A drone's landing leg, a 16 mm tube leaning 18° from upright, plugs by hand into this part, which stays on the hull. Taking the socket's mouth as datum, the leg reaches 23.5 mm in and has a 3.2 mm notch that expects a 3 mm key across the bore at 18.5 mm, a 20 mm shoulder on the leg stops against the mouth, and a hand nut with an M22 × 1.5 thread, 20.5 mm inside its crests, reaches 22 mm up the outside and mustn't shake loose; the hull's bracket begins at 30 mm with a 14 mm bore, 12.5 mm deep, crossed by a 3 mm pin 6 mm in, parallel to the key. A hard landing pushes up with 570 N at the leg's foot, 284 mm below the mouth along the leg.

Everything lies on one axis, so this is a turned part, 42 mm long: threaded mouth, plain body and spigot.

The landing force has 570 × sin 18° = 176 N across the leg. At the bracket's face, 314 mm from the foot, that makes 55 N m. The 14 mm spigot is solid there and sees about 208 MPa, too close to yield for 6061, so the part is 7075. The push along the leg goes through the shoulder behind the spigot and not through its pin.

The bore is 16.2 mm and 24 mm deep, so the leg never bottoms and its shoulder seats on the mouth. The thread is 13 mm long. Behind it the body drops to 20 mm, so that the nut's thread passes over it, and still has 1.9 mm of wall. The key is a pin pressed across the bore. A 2.8 mm hole through the thread takes a rubber pellet that brakes the nut.

CAD program (CadQuery, mm):

```python
"""Leg socket. M22 x 1.5 for the collar; a cross pin in its bore keys the leg."""

import cadquery as cq

BOND = 0.1
PRESS = 0.02
LEAD_IN = 0.5
PIN_D = 3
LEG_D = 16
COLLAR_THREAD = 22
FERRULE_FROM = 276
FERRULE_L = 8
SOCKET_D, SOCKET_THREAD_TO, SOCKET_BORE_TO, SOCKET_TO, SPIGOT_D, SPIGOT_L, KEY_AT = 20, 297, 308, 314, 14, 12, 302.5
PELLET_HOLE = 2.8
SOCKET_PELLET_Z = 5


def turned(profile):
    """Revolves an outline of (radius, z) about Z."""
    return cq.Workplane("XZ").polyline(profile).close().revolve(360, (0, 0), (0, 1))


SOCKET_FROM = FERRULE_FROM + FERRULE_L
SOCKET_OUTSIDE = [(COLLAR_THREAD / 2 - 1, 0), (COLLAR_THREAD / 2, 1), (COLLAR_THREAD / 2, SOCKET_THREAD_TO - SOCKET_FROM - 1), (SOCKET_D / 2, SOCKET_THREAD_TO - SOCKET_FROM),
                  (SOCKET_D / 2, SOCKET_TO - SOCKET_FROM), (SPIGOT_D / 2 - 0.03, SOCKET_TO - SOCKET_FROM), (SPIGOT_D / 2 - 0.03, SOCKET_TO + SPIGOT_L - SOCKET_FROM - 0.5), (SPIGOT_D / 2 - 0.53, SOCKET_TO + SPIGOT_L - SOCKET_FROM)]
SOCKET_INSIDE = [(LEG_D / 2 + BOND + LEAD_IN, 0), (LEG_D / 2 + BOND, LEAD_IN), (LEG_D / 2 + BOND, SOCKET_BORE_TO - SOCKET_FROM)]

socket = turned([*SOCKET_OUTSIDE, (0, SOCKET_OUTSIDE[-1][1]), (0, SOCKET_INSIDE[-1][1]), *reversed(SOCKET_INSIDE)])

key_hole = (
    cq.Workplane("XZ")
    .center(0, KEY_AT - SOCKET_FROM)
    .circle((PIN_D - PRESS) / 2)
    .extrude(SOCKET_D, both=True)
)
spigot_hole = (
    cq.Workplane("XZ")
    .center(0, SOCKET_TO + SPIGOT_L / 2 - SOCKET_FROM)
    .circle(PIN_D / 2)
    .extrude(SOCKET_D, both=True)
)
pellet_hole = (
    cq.Workplane("YZ")
    .center(0, SOCKET_PELLET_Z)
    .circle(PELLET_HOLE / 2)
    .extrude(SOCKET_D)
)

result = socket.cut(key_hole).cut(spigot_hole).cut(pellet_hole)
```
